Needed 1,200 times a year: the part that joins a damper's rod to the swinging head of a prosthetic knee, and carries up to 8 kN at every hard step. The head has two aluminium ears, 26 mm over their outsides with a 12.2 mm gap, bored 8 mm in line; between them sits the rod's eye, 12 mm wide, in whose PTFE-lined bush of 8 mm bore the part must turn while it stays still in the ears. Measured from the bores' axis, the head's wider body has a flat rear face 6.25 mm ahead, beside the left ear, and fixed cheeks stand 22 mm either side of the middle; it is fitted from the left on the bench, before head and damper go in between the cheeks together, must come out for service once both are out again, and gets damp.

With 4 kN going into each ear, the pin bends at its middle: 4,000 × 6.55 mm over a section modulus of 50 mm³ gives about 520 MPa. That calls for hardened steel, and the damp for a stainless one, so I turn it from 420, harden it and grind it to 7.98 mm as a slip fit.

It must not turn in soft aluminium. The 15 mm head therefore has a flat 6.15 mm from the axis, which lies against the rear face of the knee's body with 0.1 mm to spare. The head is 1.5 mm thick. A groove of 6 mm diameter, just beyond the right ear, takes a standard E-clip, so the pin comes out without force once head and damper are clear of the cheeks; between them it could move only 7.5 mm to the left, and it needs 28.5 mm. A narrow relief under the head lets the grinding wheel run out, and a 0.4 mm chamfer finds the bores.

The model, in build123d:

```python
"""Eye pin. It lies along z, which points to the right from the outside of the left ear (z = 0, 13 mm left of the middle); -x is ahead."""

from build123d import *

EAR_W = 26
RUN_OUT = 2
PIN_D, PIN_HEAD_D, PIN_HEAD_T, PIN_FLAT, PIN_GROOVE, PIN_END = 8, 15, 1.5, 6.15, (6, 0.75), 2.5
LEAD_IN = 0.4
EDGE = 0.3
SLIP = 0.02


def bar(d, z0, z1, mode=Mode.ADD):
    with Locations((0, 0, (z0 + z1) / 2)):
        Cylinder(d / 2, abs(z1 - z0), mode=mode)


def groove(root, outside, z0, z1):
    with BuildSketch(Plane.XY.offset(z0)) as ring:
        Circle(outside / 2)
        Circle(root / 2, mode=Mode.SUBTRACT)
    extrude(ring.sketch, amount=z1 - z0, mode=Mode.SUBTRACT)


def rims(*circles):
    """The round edges about z that have these diameters and heights."""
    return [e for e in edges().filter_by(GeomType.CIRCLE) for d, z in circles
            if abs(2 * e.radius - d) < 0.005 and (e.arc_center - Vector(0, 0, z)).length < 0.005]


end, d = EAR_W + PIN_END, PIN_D - SLIP
with BuildPart() as pin:
    bar(PIN_HEAD_D, -PIN_HEAD_T, 0)
    with Locations((-PIN_FLAT, 0)):  # the flat bears on the head, so that the pin turns with it
        Box(5, PIN_HEAD_D, 2 * PIN_HEAD_T, align=(Align.MAX, Align.CENTER, Align.MAX), mode=Mode.SUBTRACT)
    bar(d, 0, end)
    groove(d - 2 * EDGE, d + 1, 0, RUN_OUT / 2)  # for the grinding wheel
    groove(PIN_GROOVE[0], d + 1, EAR_W + 0.1, EAR_W + 0.1 + PIN_GROOVE[1])
    chamfer(rims((d, end)), LEAD_IN)

result = pin.part
```
